This part sits on top of a drone motor and does two jobs: it passes the squeeze of a central M8 screw, about 15 kN, to the rotor's top face, and it centres the propeller hub. Heights are from that face. The 17 mm shaft stands up 14 mm through it, with the M8 thread in its end, and must not take the squeeze. The hub's bore is 20 mm in diameter, and a plate closes it 32.8 mm up; the screw's head, 13 mm wide and 8 mm high, must stay below that plate. It turns at up to 2,500 rpm, outdoors. A year's build takes 640.

The room is a ring between a 17 mm shaft and a 20 mm bore, so the wall can only be about 1.5 mm. I turn a small cup, 19.94 mm outside for a close slide in the hub and 17.02 mm inside over the shaft.

At its foot, where a 0.3 mm chamfer eases it on to the shaft, 68 mm² are left. The screw's 15 kN makes 219 MPa there. That is too near the yield of 6061, so the cup is 7075.

The inside is 15 mm deep. The shaft's end stops 1 mm short of the cup's roof, so all of the squeeze goes down the wall. The roof is 4 mm thick with an 8.5 mm hole, and shears at about 92 MPa round the screw's head. At 19 mm in height, with the head on top, it reaches 27 mm and stays under the plate.

CAD program (OpenSCAD, mm):

```openscad
// Shaft cap.

$fn = 96;

CLEAR_8 = 8.5;   // clearance hole
BEARING_BORE = 17;
LEAD_IN = 0.5;
CAP_H = 19;
CAP_T = 4;
PROP_PILOT_D = 20;

BELL_FIT_D = BEARING_BORE + 0.02;
PROP_PILOT_R = PROP_PILOT_D / 2 - 0.03;
CAP_OUTLINE = [
    [PROP_PILOT_R, 0],
    [PROP_PILOT_R, CAP_H - LEAD_IN],
    [PROP_PILOT_R - LEAD_IN, CAP_H],
    [CLEAR_8 / 2, CAP_H]
];
CAP_INSIDE = [
    [CLEAR_8 / 2, CAP_H - CAP_T],
    [BELL_FIT_D / 2, CAP_H - CAP_T],
    [BELL_FIT_D / 2, 0.3],
    [BELL_FIT_D / 2 + 0.3, 0]
];


module shaft_cap() {  // passes the screw's squeeze to the bell, and is the propeller's pilot
    rotate_extrude()
        polygon(concat(CAP_OUTLINE, CAP_INSIDE));
}


shaft_cap();
```
